- Yellow name panel for the top of a small servo sold online; buyers see it in the shop's pictures.
- Goes on a flat ABS seat, 16.4 x 11.8 mm with 0.3 mm corner radii, inside a frame 0.2 mm high.
- The panel must show at least 14 x 9 mm.
- It meets dust, damp, fingers and traces of grease, at 0 to 40 °C, and rubs against packaging in the post.
- It is put on by hand as the last step.
- 100,000 a year.

A panel that only carries a name can be a film. PET stands damp and grease, and self-adhesive sheet is cut on a steel-rule die at this volume.

The film is 0.1 mm thick, half the frame's height, so the frame takes the rubbing and the film's edge stays below it. At 15.6 x 10.2 mm it exceeds the area asked for and leaves 0.4 mm at each side and 0.8 mm at each end, enough to place it by hand without riding up on the frame. Corners of 0.6 mm radius clear the seat's 0.3 mm corners and are harder to lift than sharp ones.

The model, in CadQuery:

```python
"""Label."""

import cadquery as cq

LABEL_W, LABEL_L, LABEL_T, LABEL_R = 15.6, 10.2, 0.1, 0.6

result = (
    cq.Workplane("XY")
    .rect(LABEL_W, LABEL_L)
    .extrude(LABEL_T)
    .edges("|Z")
    .fillet(LABEL_R)
)
```
